Whoever cranks the grater holds this part, which must spin freely on a fixed pin so that it doesn't rub the palm. Distances are from the crank's thrust washer, outward.

- Pin: 8 mm across, with a head 12 mm across and 2.5 mm thick whose underside is at 32.5 mm. The pin is put in from the outer end, after which its tail is fixed in the crank.
- Washer: 12 mm across.
- Some end play, so that it never binds.
- Room: up to 90 mm long.
- Load: 100 N from one hand, any way across the pin.
- Wet or greasy hands, washing-up water.
- Quantity: 50,000 a year.

PP runs on a steel pin without grease and doesn't mind water, and one injection moulding does the whole job.

At 63 mm long it takes most of a palm's width. It tapers from 23 mm at the outer end to 15.5 mm at the crank, so the hand doesn't slide off outward. Both ends are rounded by about 2 mm.

A solid cone would sink and cool slowly, so it is cored from the large end to 2.5 mm walls. The pin goes in through that open end. Four ribs, 1.3 mm thick, guide the pin and end in a seat for its head at 32 mm, which gives 0.5 mm of end play. The bore is 8.25 mm at the crank's end and opens slightly outward as draft. The seat lies near the grip's middle, so the middle of the hand's push falls just within the guided length.

CAD program (CadQuery, mm):

```python
"""Grip."""

import math

import cadquery as cq

GRIP_L, GRIP_SMALL, GRIP_LARGE = 63, 15.5, 23
GRIP_WALL = 2.5
GRIP_SEAT = 32
GRIP_RIB = 1.3
GRIP_BORE = 8.25


def turned(*points):
    """The solid that a profile of (x, radius) sweeps about the x axis."""
    return cq.Workplane("XY").polyline(points).close().revolve(360, (0, 0), (1, 0))


def grip_room():
    # The grip's hollow, open at the large end; four ribs guide the pin and seat its head
    taper = (GRIP_LARGE - GRIP_SMALL) / 2 / GRIP_L
    room = turned(
        (3, 0),
        (3, GRIP_SMALL / 2 - GRIP_WALL + 3 * taper),
        (GRIP_L + 1, GRIP_LARGE / 2 - GRIP_WALL + taper),
        (GRIP_L + 1, 0),
    ).edges("<X").fillet(0.6)

    # Each rib is drafted by half a degree, thicker towards the small end
    tip = GRIP_RIB / 2
    root = tip + GRIP_SEAT * math.tan(math.radians(0.5))
    rib = (
        cq.Workplane("XY")
        .polyline([(0, -root), (GRIP_SEAT, -tip), (GRIP_SEAT, tip), (0, root)])
        .close()
        .extrude(GRIP_LARGE / 2, both=True)
    )
    room = room.cut(rib.union(rib.rotate((0, 0, 0), (1, 0, 0), 90)))

    # The long edges where the ribs meet the wall
    room = (
        room.edges()
        .filter(
            lambda e: e.BoundingBox().xlen > 10
            and e.Center().x < GRIP_SEAT
            and math.hypot(e.Center().y, e.Center().z) > GRIP_BORE / 2
        )
        .fillet(0.5)
    )

    bore = turned(
        (-1, 0),
        (-1, GRIP_BORE / 2),
        (GRIP_SEAT + 1, GRIP_BORE / 2 + 0.3),
        (GRIP_SEAT + 1, 0),
    )
    return room.union(bore)


grip = (
    turned((0, 0), (0, GRIP_SMALL / 2), (GRIP_L, GRIP_LARGE / 2), (GRIP_L, 0))
    .edges("<X").fillet(2)
    .edges(">X").fillet(2.1)
    .cut(grip_room())
)

result = grip
```
